- The front upright of a gantry for an IC-handling robot. It holds up the front of the beam.
- Datum: middle of the lower end; x right, y back, z up.
- Beam: flat underside, 60 mm wide, at z 888. An angle joins it to the post's front face, with M6 holes at x ±15, z 865.
- Below: a 60 x 30 mm foot plate with two M8 screws at x ±15.
- Behind: two ties, 60 wide and 30 high, at z 115 and 610. Each end has M8 threads at x ±15, 16.5 deep.
- Right: a tie 30 deep and 60 high at z 50, with the same threads 15 above and below its middle.
- A 45° brace ends in a shoe on the rear face, z 647 to 703, with M6 holes at x ±15.
- Cables climb the left face on clips made for an 8 mm slot.
- Load: 88 N hangs up to 374 mm to the right.
- Indoors, 10 to 40 °C; 60 a year.

Seven pieces of the frame meet this post, and several need only a thread somewhere along a face. I therefore saw it from slotted 6063-T6 section, 60 x 30 mm, 888 long, and anodise it. Slot nuts take the angle and the brace shoe, and the cable clips snap into the left slot.

The 60 mm side lies along x, because the hanging head bends the post that way: 88 N x 0.374 m = 33 N m. It also lines up the section's two cores with the ties' threads at ±15.

Screws for the rear ties enter from the front. A 14 mm counterbore, 9 deep, opens the slot's lips, so the head rests on the slot's floor with 21 mm under it. An M8 x 35 screw then enters the tie by 14 mm.

For the right-hand tie the counterbore goes 39.5 mm deep from the left. That leaves 20.5 mm of grip, so the same screw fits.

Only the lower end is tapped M8. The top stays plain, since the angle holds the beam.

The model, in build123d:

```python
"""Front post."""

import math
from types import SimpleNamespace as Sizes
from build123d import *

RIGHT = (1, 0, 0)
BACK = (0, 1, 0)
UP = (0, 0, 1)
DOWN = (0, 0, -1)
SIDES = (-1, 1)
CUT = Mode.SUBTRACT
CLEAR = {2.5: 2.9, 3: 3.4, 4: 4.5, 5: 5.5, 6: 6.6, 8: 9}
COUNTERBORE = {2.5: 5, 3: 6, 4: 7.5, 5: 9.5, 6: 11, 8: 14}
SERIES_30 = Sizes(cell=30, mouth=8.2, lip=2.2, room=16.5, depth=9, web=1.4, core=6.8, bolt=6, nut=16)
CELL, CORE_THREAD = SERIES_30.cell, 8
CORES = (-CELL / 2, CELL / 2)
SEAT = CELL - SERIES_30.depth  # what a bolt passes when its head lies on a slot's floor
BEAM_TOP = 968
BEAM_UNDER = BEAM_TOP - CELL
LEG_FOOT = 50
TIE_Z, CROSS_TIE_Z = (165, 660), (100, 590)


def facing(point, way, along=None):
    """A place whose z points that way, and whose x lies along."""
    return Plane(point, x_dir=along, z_dir=way).location


def mirrored(half):
    """A symmetric outline from its right half."""
    return half + [(-p[0], *p[1:]) for p in reversed(half)]


def outline(points):
    """A sketch through (u, v) or (u, v, corner radius)."""
    with BuildSketch() as sketch:
        Polygon(*[p[:2] for p in points], align=None)
        for radius in sorted({p[2] for p in points if len(p) > 2}):
            corners = [p[:2] for p in points if p[2:] == (radius,)]
            fillet([v for v in sketch.vertices() if any(math.dist((v.X, v.Y), c) < 1e-4 for c in corners)], radius)
    return sketch.sketch


def prism(sketch, axis, span, mode=Mode.ADD):
    """Extrudes a sketch in (y, z), (x, z) or (x, y) along the remaining axis."""
    plane, way = {"x": (Plane.YZ, RIGHT), "y": (Plane.XZ, BACK), "z": (Plane.XY, UP)}[axis]
    extrude(Pos(Vector(way) * min(span)) * plane.location * sketch, amount=abs(span[1] - span[0]), dir=way, mode=mode)


def bosses(spots, way, d, length, mode=Mode.ADD):
    with Locations(*[facing(spot, way) for spot in spots]):
        Cylinder(d / 2, length, align=(Align.CENTER, Align.CENTER, Align.MIN), mode=mode)


def holes(spots, way, d, depth):
    bosses(spots, way, d, depth, CUT)


def counterbored(spots, way, d, depth, grip):
    """Holes for cap screws that leave grip under the head."""
    holes(spots, way, CLEAR[d], depth)
    holes(spots, way, COUNTERBORE[d], depth - grip)


def slotted_section(s):
    """Two cells wide in x, with six slots, two cores and a void between them."""
    half = s.cell / 2
    slot = outline(mirrored([(s.mouth / 2, half + 1), (s.mouth / 2, half - s.lip), (s.room / 2, half - s.lip),
                             (s.room / 2, s.room / 2 + s.web), (half - s.depth - s.web, half - s.depth)])[::-1])
    neck, belly, skin = half - s.room / 2 - 1.8, s.depth, half - 2
    void = outline(mirrored([(neck, -skin), (neck, neck - half + s.web), (belly, belly - half + s.web),
                             (belly, half - belly - s.web), (neck, half - neck - s.web), (neck, skin)]))
    eye = half - s.room / 2 - 3.2
    with BuildSketch() as section:
        RectangleRounded(2 * s.cell, s.cell, s.cell / 15)
        with Locations(*[Location((side * half, 0), turn) for side in SIDES for turn in (0, 180, -90 * side)]):
            add(slot, mode=CUT)
        add(void, mode=CUT)
        with Locations(*[(side * half, 0) for side in SIDES]):
            Circle(s.core / 2, mode=CUT)
        if eye > 3:
            with GridLocations(2 * s.cell - 3.2 - eye, s.cell - 3.2 - eye, 2, 2):
                RectangleRounded(eye, eye, 1, mode=CUT)
    return section.sketch


def slotted(s, length, tapped_ends=()):
    """A slotted section along z; the cores are tapped M8 at the ends named by their z."""
    prism(slotted_section(s), "z", (0, length))
    for end in tapped_ends:
        holes([(side * s.cell / 2, 0, end) for side in SIDES], DOWN if end else UP, CORE_THREAD, 16.5)


top = BEAM_UNDER
ties = TIE_Z
cross_ties = CROSS_TIE_Z[:1]
out_x = -1
out_y = -1
capped = False

length = top - LEG_FOOT
with BuildPart() as post:
    slotted(SERIES_30, length, (0, length) if capped else (0,))
    counterbored([(x, out_y * CELL / 2, z - LEG_FOOT) for x in CORES for z in ties], (0, -out_y, 0), 8, CELL, SEAT)
    if cross_ties:
        counterbored([(out_x * CELL, 0, z + dz - LEG_FOOT) for dz in CORES for z in cross_ties], (-out_x, 0, 0), 8, 2 * CELL, SEAT - 0.5)

result = post.part
```
